Shaft for a dryer's direct-drive motor, 300 a year. Heights from its front end.

- Carousel spigot: 19 × 30 mm, inserted, sealed by an 18.5 × 1.5 mm O-ring. Four end notches, 3.1 mm wide and 5.5 mm deep, on radius 7.4 mm at 0, 70, 180 and 290 degrees from the keys, take the drive.
- Lip seal for 25 mm, 13.6 to 20.6 mm.
- Bearings, 25 mm bore: 23.6 to 38.6 and 168.1 to 180.1 mm. A circlip holds the first from the front.
- Rotor, 30 mm bore: 55 to 133 mm, bonded; key 4 × 4 × 63, centred at 94 mm.
- Disc, 22 mm bore: 198 to 215 mm, circlip behind; key 6 × 6 × 14, centred at 205.5 mm, in line with the other.
- A 10 mm rod through the axis pulls forward on a 60 degree cone, 15.5 mm wide at 223 mm; 3 mm cross pin at 193 mm.
- 150 N, 100 mm in front; 1.2 N m; estimated jolts of 56 N m. 2,800 rpm. Hot deionized water in front.

Hot deionized water calls for 316L. It is too soft for a seal lip, so the track gets 0.05 mm of polished hard chrome. The bar is drilled from both ends and turned; track, bearing seats and rotor seat are ground in one holding.

Behind a 32 mm collar the diameters only step down: 30, 28.5, 25, 24.5 and 22 mm. Rotor, rear bearing and disc all go on from the rear. The nose tapers to 22.5 mm to open the seal lip.

The socket is 19.05 mm. Its O-ring groove leaves 1.74 mm of wall, where the whole moment of 16 N m would make 23 MPa. Four 3 mm holes in its floor take press-fit drive pins.

Both keyways are milled in one plane. At 56 N m the disc key presses its keyway with about 210 MPa over the straight 8 mm, above annealed yield. That jolt has to be tested.

The model, in FreeCAD:

```python
"""Shaft, built from its front end. ROTOR_MID and the names in _Z count from the face of the flange's unsqueezed gasket, 1 mm in front of that end."""

import math
import FreeCAD as App
import Part
from FreeCAD import Vector

EDGE = 0.5  # usual chamfer
GASKET_T = 3
SEAT_DEPTH = 2.4
FLANGE_H = 26
BELL_T = 10
BEARING_SINK = 2
SHELL_L = 134.5
JOURNAL = 25  # sealed bearings 6205 and 6005 on k5 seats
FRONT_W = 15
REAR_W = 12
STACK_L = 70
STACK_Z = 60
CORE_BORE = 30
ROWS, ROW_L, CORE_KEY = (-1, 0, 1), 24, (4, 63, 2.5)  # keys are (wide, long, depth in the shaft), DIN 6885
ROTOR_L, ROTOR_MID = len(ROWS) * ROW_L, STACK_Z + STACK_L / 2
END_RING_T = 3
SLEEVE_L = ROTOR_L + 2 * END_RING_T
SLEEVE_Z = ROTOR_MID - SLEEVE_L / 2
CHROME = 0.05  # hard chrome on the seal track
GROUND = (JOURNAL - 0.02 - 2 * CHROME, JOURNAL + 0.01, CORE_BORE - 0.04)  # seal track, bearing seats, bonded core seat
NOSE_Z, SHAFT_L, SHAFT_BORE, COLLAR_ON_SHAFT = 1, 223, 10.2, 32
LEAD_D, LEAD_L = 22.5, 2.5  # lead-in for the seal's lip, DIN 3760
SOCKET_D = 19.05
SOCKET_DEPTH = 30
DOWEL_D = 3
DRIVE_R = 7.4
DRIVE_IN = 5
DRIVE_ANGLES = (0, 70, 180, 290)  # the pins share the jolt of indexing; uneven, so that the carousel fits one way only
CROSS_PIN_Z = 194
TAPER_D, TAPER_ANGLE = 15.5, 30
TAPER_L = (TAPER_D - SHAFT_BORE) / 2 / math.tan(math.radians(TAPER_ANGLE))
DISC_SEAT, DISC_KEY, KEY_Z = 22, (6, 14, 3.5), 206.5
DISC_Z = 199
DISC_H = 17
FACE_Z = GASKET_T - SEAT_DEPTH
BELL_Z = FACE_Z + FLANGE_H
SHELL_Z = BELL_Z + BELL_T
REAR_Z = SHELL_Z + SHELL_L
FRONT_BEARING_Z, REAR_BEARING_Z = BELL_Z - BEARING_SINK, REAR_Z - BEARING_SINK
NOSE_GROOVE, DISC_GROOVE = (23.9, FRONT_BEARING_Z - NOSE_Z - 1.3, 1.3), (21, DISC_Z + DISC_H - NOSE_Z, 1.3)
SOCKET_GROOVE = (21.4, 4, 2)


def radial(r, angle, z):
    return Vector(r * math.cos(math.radians(angle)), r * math.sin(math.radians(angle)), z)


DRIVE_PINS = [radial(DRIVE_R, a, SOCKET_DEPTH) for a in DRIVE_ANGLES]


def groove(d, root, low, width):
    """Outline of a groove in a round wall, as (diameter, height)."""
    return [(d, low), (root, low), (root, low + width), (d, low + width)]


def keyway(floor, z, wide, long):
    """Round-ended slot along the shaft, cut outward from its floor at x = floor."""
    r, h = wide / 2, (long - wide) / 2
    a, b = Vector(floor, -r, z - h), Vector(floor, -r, z + h)
    c, d = Vector(floor, r, z + h), Vector(floor, r, z - h)
    top, bottom = Vector(floor, 0, z + long / 2), Vector(floor, 0, z - long / 2)
    wire = Part.Wire([
        Part.LineSegment(a, b).toShape(),
        Part.Arc(b, top, c).toShape(),
        Part.LineSegment(c, d).toShape(),
        Part.Arc(d, bottom, a).toShape(),
    ])
    return Part.Face(wire).extrude(Vector(wide, 0, 0))


KEYS = [(DISC_SEAT / 2 - DISC_KEY[2], KEY_Z, DISC_KEY), (CORE_BORE / 2 - CORE_KEY[2], ROTOR_MID, CORE_KEY)]

front, rear, disc, core = FRONT_BEARING_Z - NOSE_Z, REAR_BEARING_Z - NOSE_Z, DISC_Z - NOSE_Z, SLEEVE_Z - NOSE_Z
(nose, journal, core_seat), disc_seat = GROUND, DISC_SEAT - 0.04

# half section as (diameter, height): up the outside, then down the bore
outside = [
    (LEAD_D, 0), (nose, LEAD_L),
    *groove(nose, *NOSE_GROOVE)[:3],
    (journal, front), (journal, front + FRONT_W),
    (COLLAR_ON_SHAFT, front + FRONT_W), (COLLAR_ON_SHAFT, core),
    (core_seat, core), (core_seat, core + SLEEVE_L + 1),
    (CORE_BORE - 1.5, core + SLEEVE_L + 3), (CORE_BORE - 1.5, rear),  # lead-ins of the fits
    (journal, rear), (journal, rear + REAR_W + 1),
    (JOURNAL - 0.5, rear + REAR_W + 3), (JOURNAL - 0.5, disc),
    (disc_seat, disc),
    *groove(disc_seat, *DISC_GROOVE),
    (disc_seat, SHAFT_L - EDGE), (disc_seat - 2 * EDGE, SHAFT_L),
]
inside = [
    (TAPER_D, SHAFT_L), (SHAFT_BORE, SHAFT_L - TAPER_L),
    (SHAFT_BORE, SOCKET_DEPTH), (SOCKET_D, SOCKET_DEPTH),
    *reversed(groove(SOCKET_D, *SOCKET_GROOVE)),
    (SOCKET_D, EDGE), (SOCKET_D + 2 * EDGE, 0),
]
points = [Vector(0, d / 2, z) for d, z in outside + inside]
profile = Part.Face(Part.makePolygon(points + points[:1]))
shaft = profile.revolve(Vector(0, 0, 0), Vector(0, 0, 1), 360)

for pin in DRIVE_PINS:
    shaft = shaft.cut(Part.makeCylinder(DOWEL_D / 2, DRIVE_IN + 1, pin))
shaft = shaft.cut(Part.makeCylinder(DOWEL_D / 2, 2 * COLLAR_ON_SHAFT,
                                    Vector(-COLLAR_ON_SHAFT, 0, CROSS_PIN_Z - NOSE_Z), Vector(1, 0, 0)))
for floor, z, (wide, long, _) in KEYS:
    shaft = shaft.cut(keyway(floor, z - NOSE_Z, wide, long))

result = shaft
Part.show(result)
```
